A 1.2 kg quadcopter lands on four feet, one under each arm. Please design the foot.

1. It goes under a flat carbon arm, centred 60 mm in from the motor. The flat face there is 10.6 mm wide, and the arm is straight for more than 30 mm either way.
2. Screw heads under the body hang 6.15 mm below the arm's underside. They must stay off a hard floor in a level landing at 1 m/s.
3. Feet are lost and torn in rough use, so a new one must go on in seconds, with no holes in the arm.
4. Wet grass must not soak it.
5. We need 12,000 a year.

Each foot has to absorb a quarter of 0.5 x 1.2 x 1² = 0.6 J, or 0.15 J, before the screw heads touch. A hard foot would pass the blow on to the arm, so I use closed-cell EVA foam, which does not soak up water.

At 10 mm high, the foot holds the screw heads 3.85 mm off the floor. It measures 28 x 10 mm, about 275 mm² with its corners rounded to 2.5 mm, and the width stays inside the arm's flat. If it squashes 3.2 mm, the weight on it adds 0.3 x 9.81 x 0.0032 = 0.01 J, so the mean force is 0.16 / 0.0032 = 50 N, a pressure of 0.18 MPa. The foam grade must be tested for that, because only about 0.6 mm is left.

The shape is a plain block, die-cut from sheet with an adhesive back. A torn foot is peeled off and a new one pressed on. The rounded corners have no sharp points to start peeling.

CAD program (OpenSCAD, mm):

```openscad
// Landing pad.

$fn = 96;

FOOT_H = 10;  // the pads can give 3.8 before a screw head meets the ground; the foam is to stop a landing at 1 m/s in 3.2
FOOT_L = 28;
FOOT_W = 10;
FOOT_R = 2.5;

module pad() {
    linear_extrude(FOOT_H)
        offset(r = FOOT_R)
            square([FOOT_L - 2 * FOOT_R, FOOT_W - 2 * FOOT_R], center = true);
}

pad();
```
